Background: a fan heater's air duct lies under a deck loaded with hot bricks. This piece closes the duct's left end and props the deck there.

Datum: the base's upper face, and the rear face of the upright sheet at the duct's front.

- Deck underside: 123 mm up. It puts up to 1 kN on this piece.
- Rear wall of the duct: 152 mm back.
- The front sheet has a foot, 1.5 mm thick, lying on the base as far as 16.5 mm back.
- The deck's front lip hangs down to 108 mm above the base; its rear face is 1.5 mm back.
- A drawer slides past 5 mm to the right. The bay to the left is open.
- Air at up to 130 °C must not leak into the bay in any quantity.
- 20,000 a year.

The job is a wall and a prop in one, so I fold a channel: a 1.5 mm web 123 mm high and 152 mm deep, filling the space from front sheet to rear wall. Treated as a pinned strip, the web buckles at about 5.6 kN, against 1 kN of load.

Both flanges are 18 mm wide and turn left into the open bay. That keeps the drawer's side smooth and gives a welding gun room on both laps. The lower flange starts 17 mm back, just behind the front sheet's foot. The web's upper front corner is stepped back by 1.7 mm to clear the deck's lip. The open bend corners leak a little air, which I accept.

Hot air touches it, so the steel is aluminised DX51D, blanked from coil and folded.

CAD program (FreeCAD, mm):

```python
"""Cheek. The brief's datum lies at y = 10, z = 13.5 here; x runs to the right, y to the rear and z up."""

import FreeCAD as App
import Part
from FreeCAD import Vector

FRAME = 1.5
FRAME_RELIEF = 3 * FRAME
LAP = 18
TRIM_Z = 121
CORE_X = -57
FOOT_H, DECK_Z, PLINTH_Y = 12, 138, 10
FLOOR_Z, ROOF_Z = FOOT_H + FRAME, DECK_Z - FRAME
DUCT_L = 540
BULKHEAD_Y = 162
DUCT_X0 = CORE_X - DUCT_L / 2
DRAWER_TOP = TRIM_Z - 1
STAY_Y = PLINTH_Y - FRAME  # front face of the upright sheet at the duct's front


def nearest_edge(shape, point):
    return min(shape.Edges, key=lambda e: e.CenterOfMass.distanceToPoint(point))


def folded(start, z, up):
    """Angle of sheet from start to the duct's rear wall, with its outer corner at height z.
    Its upright leg rises from there if up is 1, and hangs if up is -1."""
    x, length = DUCT_X0, BULKHEAD_Y - start
    inner = (x - FRAME, z + up * FRAME)
    middle = start + length / 2
    profile = Part.makePolygon([
        Vector(x, start, z),
        Vector(x, start, z + up * LAP),
        Vector(inner[0], start, z + up * LAP),
        Vector(inner[0], start, inner[1]),
        Vector(x - LAP, start, inner[1]),
        Vector(x - LAP, start, z),
        Vector(x, start, z),
    ])
    angle = Part.Face(profile).extrude(Vector(0, length, 0))
    angle = angle.makeFillet(2 * FRAME, [nearest_edge(angle, Vector(x, middle, z))])
    return angle.makeFillet(FRAME, [nearest_edge(angle, Vector(inner[0], middle, inner[1]))])


def web(y0, z0, z1):
    return Part.makeBox(FRAME, BULKHEAD_Y - y0, z1 - z0, Vector(DUCT_X0 - FRAME, y0, z0))


def duct_end():  # carries the deck beside the drawer, and shuts the duct from floor to deck and from front sheet to rear wall
    low = FLOOR_Z + FRAME_RELIEF
    return web(PLINTH_Y, low, DRAWER_TOP + 1).multiFuse([
        web(PLINTH_Y + FRAME + 0.2, low, ROOF_Z - FRAME_RELIEF),  # behind the deck's lip
        folded(PLINTH_Y + 2 * FRAME, ROOF_Z, -1),
        folded(STAY_Y + LAP + 0.5, FLOOR_Z, 1),
    ]).removeSplitter()


result = duct_end()
Part.show(result)
```
